Behind the slow planets of a joint reducer, one part must close their cage and carry the rear output bearing. Depths run down from the face that is clamped to the cage.

- Bearing, 45 bore: its inner ring, 48.7 outside, ends 5.6 down. Draw it up by 0.015 from there.
- A shim between plate and cage, picked from 0.1 to 0.5 thick to suit the measured bearings, sets that draw. Depths here are with 0.5, the tenons' with 0.1.
- Six tenons, 3.5 nominal, enter up to 2.7 deep: three on a 15.75 radius at 0, 120 and 240 degrees, three on 18 at 51 degrees past those.
- Three M3 x 8 countersunk screws, heads 6.72, on a 16.5 radius at 72 degrees.
- A 40 mm disc turns from 3.1 to 6.1 down; gears sweep the whole width from 6.6 down.
- A 14 mm sun passes through the centre.

It takes 500 N of pull, 2.2 kN across the bearing and about 10 N m from the tenons. Any plate must fit any cage. 500 a year.

The disc turns at the same depth as the bearing, so a flat plate won't do. I make a cup: a 2.7 mm floor bolts to the cage, and a skirt round the disc forms the bearing's journal.

The skirt is 45.012 mm outside for a press fit and 41.5 inside, which clears the disc by 0.75 mm. At its foot a flange, 48 mm across and 0.8 thick, lies under the inner ring only, and takes the pull. It ends 6.4 mm down, 0.2 short of the gears.

The floor leaves 0.9 mm under each countersink, and the screw heads sit 0.1 mm below the surface, clear of the disc.

It is turned from 42CrMo4 tube. To fit any cage, all six tenon holes are trued and reamed in one set-up, within 0.015 mm, and the journal is then ground on a fixture that holds the plate by the outer three.

The part in FreeCAD (millimetres):

```python
"""Rear plate. Its flange lies under the rear bearing's inner ring, so that the cage screws hold the output in the housing.

Z points up to the cage, from 0 at the floor's underside; the clamped face, from which the brief's depths run down, is at 2.7.
"""

import math
import FreeCAD as App
import Part
from FreeCAD import Vector

MODULE = 0.5
SUN_TEETH = 26
PLANET_TEETH = 37
PLANETS = 3
SECOND_WIDTH = 7
ORBIT = MODULE * (SUN_TEETH + PLANET_TEETH) / 2
EDGE = 0.3  # lead-in and broken edge
SMALL_EDGE = 0.2
JOURNAL_PRESS = 0.012
PRELOAD = 0.015  # of the output bearings, past the point where their end play is gone: about 300 N
UNDERCUT_W = 1  # grinding relief
UNDERCUT_DEPTH = 0.2
OUTPUT_BEARING = (45, 55, 6, 48.7, 53, 2.5, 32)  # 6709-2RS; two, back to back, on either side of the second stage
JOURNAL_D, BEARING_W = OUTPUT_BEARING[0], OUTPUT_BEARING[2]
HOUSING_H = 30.5
BEARING_SUNK = 1.5
REAR_SUNK = 0.1  # the rear bearing under the legs' ends: the second planets clear it once the preload has taken up the end play
SHOULDER_D = 48
POST_CIRCLE = 36
POST_LEAD, SCREW_LEAD = 51, 72  # a leg's post and screw stand this far past a planet
TENON_D = 3.5
WASHER_T = 0.2
END_FLOAT = 0.1  # of a second planet, whose faces are ground
SECOND_ROOM = SECOND_WIDTH + 2 * WASHER_T + END_FLOAT
SCREW_HEAD_D = 6.72
SCREW_CIRCLE = 33
SCREW_CLEAR = 3.4
SCREW_SUNK = 0.1
PLATE_BORE, PLATE_T = 24, 2.7
SKIRT_BORE, SKIRT_FLANGE_T = 41.5, 0.8  # the rear plate's skirt is the rear journal, and the first carrier turns inside it
PRELOAD_SHIM_T = 0.5  # picked from 0.1 to 0.5, in steps of 0.01, to suit the measured pair of bearings; end play and narrow rings take a thinner one
Z_OUTPUT = HOUSING_H - BEARING_SUNK - BEARING_W
Z_POST = Z_OUTPUT - SECOND_ROOM
Z_SHOULDER = Z_POST - REAR_SUNK
Z_REAR = Z_SHOULDER - BEARING_W
Z_PLATE = Z_POST - PRELOAD_SHIM_T - PLATE_T
SKIRT_SHOULDER = Z_REAR + PRELOAD - Z_PLATE
SKIRT_FOOT = Z_REAR - SKIRT_FLANGE_T - Z_PLATE


def polar(radius, angle):
    return Vector(radius * math.cos(math.radians(angle)), radius * math.sin(math.radians(angle)), 0)


def half_section(*corners):
    """The half section of a turned piece, from corners (diameter, height) or (diameter, height, chamfer)."""
    points = [Vector(c[0] / 2, 0, c[1]) for c in corners]
    outline = []
    for i, corner in enumerate(corners):
        point = points[i]
        if len(corner) > 2:
            for neighbour in (points[i - 1], points[(i + 1) % len(points)]):
                outline.append(point + (neighbour - point).normalize() * corner[2])
        else:
            outline.append(point)
    return Part.Face(Part.makePolygon(outline + outline[:1]))


def tenon_places():
    """The pins and posts, as the rear plate and its shim have them."""
    return [polar(ORBIT, a) for a in stations(0)] + [polar(POST_CIRCLE / 2, a) for a in stations(POST_LEAD)]


def screw_places():
    return [polar(SCREW_CIRCLE / 2, a) for a in stations(SCREW_LEAD)]


def stations(angle):
    return [angle + k * 360 / PLANETS for k in range(PLANETS)]


sink = SCREW_HEAD_D / 2 + SCREW_SUNK
journal_d, undercut_d, undercut_top = JOURNAL_D + JOURNAL_PRESS, JOURNAL_D - 2 * UNDERCUT_DEPTH, SKIRT_SHOULDER + UNDERCUT_W
plate = half_section(
    (PLATE_BORE, 0, SMALL_EDGE), (SKIRT_BORE, 0), (SKIRT_BORE, SKIRT_FOOT, EDGE), (SHOULDER_D, SKIRT_FOOT, SMALL_EDGE), (SHOULDER_D, SKIRT_SHOULDER),
    (undercut_d, SKIRT_SHOULDER), (undercut_d, undercut_top), (journal_d, undercut_top), (journal_d, PLATE_T, EDGE), (PLATE_BORE, PLATE_T, SMALL_EDGE)
).revolve(Vector(0, 0, 0), Vector(0, 0, 1), 360)
for place in tenon_places():
    plate = plate.cut(Part.makeCylinder(TENON_D / 2, PLATE_T, place))
    plate = plate.cut(Part.makeCone(TENON_D / 2, TENON_D / 2 + SMALL_EDGE, SMALL_EDGE, place + Vector(0, 0, PLATE_T - SMALL_EDGE)))
for place in screw_places():
    plate = plate.cut(Part.makeCylinder(SCREW_CLEAR / 2, PLATE_T, place))
    plate = plate.cut(Part.makeCone(sink, SCREW_CLEAR / 2, sink - SCREW_CLEAR / 2, place))

result = plate.removeSplitter()
Part.show(result)
```
